Beside each hinge of an oven's drop-down door runs a link that stops the door when open. On the left it also passes on the pull of the door spring.
- Datum: the centre of a 5 mm pin on the door's arm, on which the link turns.
- A fixed 7 mm guide pin lies 30.6 mm from the datum with the door shut and 67.2 mm with it open. The link slides on it and must stop the door there.
- The spring's eye, of 1.6 mm wire, hooks in 77 mm from the datum, beyond the guide, and pulls up to 73 N along the link.
- The space between washer and rivet head on the door's pin is 1.7 mm.
- Leaning on the open door pulls 208 N, or 416 N if one link stops first.
- 400,000 a year, the same part on both sides.

A flat strip with a slot guides, stops and pulls in one piece. It is 1.5 mm DC01, which leaves 0.2 mm of play under the rivet head, blanked complete in a compound die, tumbled and zinc plated.

The slot is 7.2 mm wide. Its far end meets the guide pin when this is 67.2 mm from the door's pin, and that sets the open angle. At the other end the slot runs 2 mm past the shut position, so the link never stops the door from closing fully.

The strip is 13 mm wide, which leaves 2.9 mm on each side of the slot. Even with the left link taking all 416 N on top of the spring's 73 N, that is (416 + 73) / (2 × 2.9 × 1.5) = 56 MPa.

A 3 mm hole takes the spring's eye, with 4.8 mm of metal between it and the slot. On the right the hole stays empty, which is simpler than making two parts.

The model, in CadQuery:

```python
"""Door link."""

from math import cos, dist, radians, sin
import cadquery as cq

PIVOT = (17, 51)
GUIDE = (52, 84)
OPEN = 85
ARM = 28
ARM_ANGLE = 80
LINK_T = 1.5
LINK_L = 81
SHOULDER_D = 7
RIVET_D = 5
PLAY = 0.2
PIN, PIN_OPEN = [(PIVOT[0] + ARM * cos(radians(a)), PIVOT[1] + ARM * sin(radians(a))) for a in (ARM_ANGLE, ARM_ANGLE + OPEN)]
HOOK_HOLE = 3
HOOK_EDGE = 4

near, far = dist(PIN, GUIDE) - 2, dist(PIN_OPEN, GUIDE) - PLAY / 2  # the slot's far end stops the door
slot_d = SHOULDER_D + PLAY

result = (
    cq.Workplane("XY")
    .moveTo((LINK_L - 6) / 2, 0)
    .rect(LINK_L + 6, 13)
    .extrude(LINK_T)
    .edges("|Z")
    .fillet(6)
    .faces(">Z")
    .workplane(origin=(0, 0, 0))
    .pushPoints([((near + far) / 2, 0)])
    .slot2D(far - near + slot_d, slot_d)
    .cutThruAll()
    .pushPoints([(0, 0)])
    .hole(RIVET_D + PLAY)
    .pushPoints([(LINK_L - HOOK_EDGE, 0)])
    .hole(HOOK_HOLE)
)
```
